People will slap this robot's emergency stop in a hurry, so its support must take 150 N downward on the button without bending.

The button stands upright behind the mast, its axis 75 mm behind the mast's axis and within the mast's width. It needs a 22 mm panel hole and has a 14 mm thread with a 4 mm nut, 26 mm across flats. Above the panel is a 40 mm mushroom, 23 mm high. Below hangs a contact block, 34 mm fore and aft by 30 mm across, reaching 62 mm down.

The mast is a 25.4 mm square profile with a 6.5 mm T-slot along each face, for M6 nuts. Cables climb its rear face, so keep 35 mm behind it clear. The front face is taken by the arm. Indoors; one per robot, five a year.

With the mast's front taken and its rear full of cables, the bracket bolts to a side face and reaches backward past the cables. It is one piece of 4 mm aluminium 5052-H32, laser-cut, bent once and anodised black.

The upright plate has two 6.6 mm holes, 20 mm apart, for M6 screws into the slot; two are needed so that a slap cannot turn it. The flange on top carries the button in a 22.4 mm hole, 25 mm in from the plate. That leaves 10 mm between the plate and the contact block.

A 150 N slap bends the flange with 150 x 25 = 3.75 N m. Over its 36 mm width that is 39 MPa. The plate also twists, by 150 x 27 = 4.05 N m about its mid-thickness; where it is shallowest, 29 mm deep beside the flange, the shear is about 29 MPa. Its lower edge slopes down toward the mast, where the moment is largest. The flange's free corners have an 8 mm radius, since hands come near them.

The part in CadQuery (millimetres):

```python
"""Stop bracket, drawn upside down: z = 0 is the flange's top and z runs down.
x = 0 is the button's axis, with the mast toward +x; y = 0 is the plate's face that lies on the mast."""

import cadquery as cq

CLEAR = {2: 2.3, 2.2: 2.5, 2.5: 2.8, 3: 3.4, 4: 4.5, 6: 6.6}  # clearance holes
ANGLE_T, ANGLE_R = 4, 5  # sheet and inner bend radius
MAST = 25.4
MAST_HALF = MAST / 2
STOP_X = -75
STOP_OUT = 25
STOP_HALF = 18
STOP_CORNER = 8
STOP_PLATE, STOP_BOLTS = (10, 30, 49), (20, 40)  # down from the flange: the plate's upper edge, its lower edge at the rear end and at the mast; its screws
STOP_THREAD = 22


def angle_bracket(face, foot):
    """An L of sheet: its foot lies on z = 0 toward -y, its face rises from y = 0."""
    t, r = ANGLE_T, ANGLE_R
    return (
        cq.Workplane("YZ")
        .polyline([(-foot, 0), (t, 0), (t, 60), (0, 60), (0, t), (-foot, t)])
        .close()
        .extrude(100, both=True)
        .edges("|X")
        .edges(cq.selectors.NearestToPointSelector((0, t, 0)))
        .fillet(r + t)
        .edges("|X")
        .edges(cq.selectors.NearestToPointSelector((0, 0, t)))
        .fillet(r)
        .intersect(face)
    )


STOP_HOLES = [(-STOP_X, down) for down in STOP_BOLTS]


def stop_bracket_face():
    """The side plate; x = 0 is the button's axis, y runs down from the flange."""
    (top, rear, low), front = STOP_PLATE, MAST_HALF - STOP_X - 0.5
    return (
        cq.Workplane("XZ")
        .polyline([(-STOP_HALF, 0), (STOP_HALF, 0), (STOP_HALF, top), (front, top), (front, low), (front - MAST, low), (-STOP_HALF, rear)])
        .close()
        .extrude(60, both=True)
        .edges("|Y")
        .filter(lambda e: e.Center().z > top + 1 or e.Center().x > STOP_HALF + 1)
        .fillet(2)
    )


bracket = angle_bracket(stop_bracket_face(), STOP_OUT + STOP_HALF)
bracket = bracket.edges("|Z").edges("<Y").fillet(STOP_CORNER)

screw_holes = cq.Workplane("XZ").pushPoints(STOP_HOLES).circle(CLEAR[6] / 2).extrude(-ANGLE_T)
button_hole = (
    cq.Workplane("XY")
    .center(0, -STOP_OUT)
    .circle((STOP_THREAD + 0.4) / 2)  # IEC 60947-5-1 panel hole D22
    .extrude(ANGLE_T)
)

result = bracket.cut(screw_holes).cut(button_hole)
```
